Carries the power electronics of a battery-driven glass lifter, and goes in as one wired unit. Datum: midway between its two fixing points.

- Fixing: an 8 mm steel side wall with two holes for M10 bolts, 90 mm apart on a level line. The bolts come from outside, through 2 mm washers.
- Room on the wall: 159 mm forward, 122 mm rearward, 197 mm up, 349 mm down.
- Units, width x height over their feet, with M5 screw pitches: controller 114 x 196 (90 x 180); charger 114 x 226 (90 x 210); load limiter 120 x 72 (104 across); contactor 56 x 120 (104 upright); main fuse 36 x 136 (120 upright); fuse block 50 x 116 (100 upright). Together 5 kg.
- One M5 earth point.
- Jolts from site travel; damp air.
- 150 a year.

Units that are wired on the bench and lowered in together need a stiff carrier with its own threads, since nobody can hold a nut behind it.

They fit in two columns: controller above charger, and the four smaller units beside them. That takes 256 x 500 mm, inside the room on the wall. The two M10 threads sit off the panel's centre, where the wall's holes call for them.

The plate is 12 mm thick because of those threads. An M10 x 20 bolt crosses 2 mm of washer and 8 mm of wall, so 10 mm engage and the tip stays 2 mm below the face where the units sit. The same thickness holds sixteen M5 threads for the units and one for the earth screw.

It is laser-cut from S235, then drilled and tapped. Zinc plating resists damp and leaves bare metal under the earth screw, where paint would insulate. At 12 kg it is heavy for its load, but it needs no bends, nuts or welded studs.

The model, in CadQuery:

```python
"""Drive panel.

The origin is the plate's centre, on the face that lies against the wall; x points rearward, y up and z toward the units.
The datum, midway between the two M10 threads, is at x = 21, y = 69. PACK_X, PACK_Z and PANEL_CENTRE are places in the whole machine.
"""

import cadquery as cq

PACK_X, PACK_Z, PACK_PITCH = 889, 509, 90
PANEL, PANEL_CENTRE, PANEL_T, PANEL_EARTH = (256, 500), (868, 440), 12, (20, -215)
UNITS = {  # centre on the panel, screw pitch, size, terminals
    "Traction controller": ((-62, 140), (90, 180), (114, 160, 66), 9), "Charger": ((-62, -125), (90, 210), (114, 190, 70), 4), "Load limiter": ((62, 69), (104, 0), (84, 72, 40), 6),
    "Line contactor": ((70, 170), (0, 104), (56, 84, 70), 3), "Main fuse": ((70, -40), (0, 120), (36, 100, 36), 2), "Fuse block": ((70, -180), (0, 100), (50, 80, 36), 4)}


def grid(w, h, centre=(0, 0)):
    """The corners of a hole pattern w by h."""
    return sorted({(centre[0] + i * w / 2, centre[1] + j * h / 2) for i in (-1, 1) for j in (-1, 1)})


def make_drive_panel():
    pack_holes = grid(PACK_PITCH, 0, (PACK_X - PANEL_CENTRE[0], PACK_Z - PANEL_CENTRE[1]))
    unit_holes = [point for centre, pitch, *_ in UNITS.values() for point in grid(*pitch, centre)]
    return (
        cq.Workplane("XY")
        .box(*PANEL, PANEL_T, centered=(True, True, False))
        .edges("|Z")
        .fillet(10)
        .faces(">Z")
        .workplane(origin=(0, 0, 0))
        .pushPoints(pack_holes)
        .hole(10)
        .faces(">Z")
        .workplane(origin=(0, 0, 0))
        .pushPoints(unit_holes + [PANEL_EARTH])
        .hole(5)
    )


result = make_drive_panel()
```
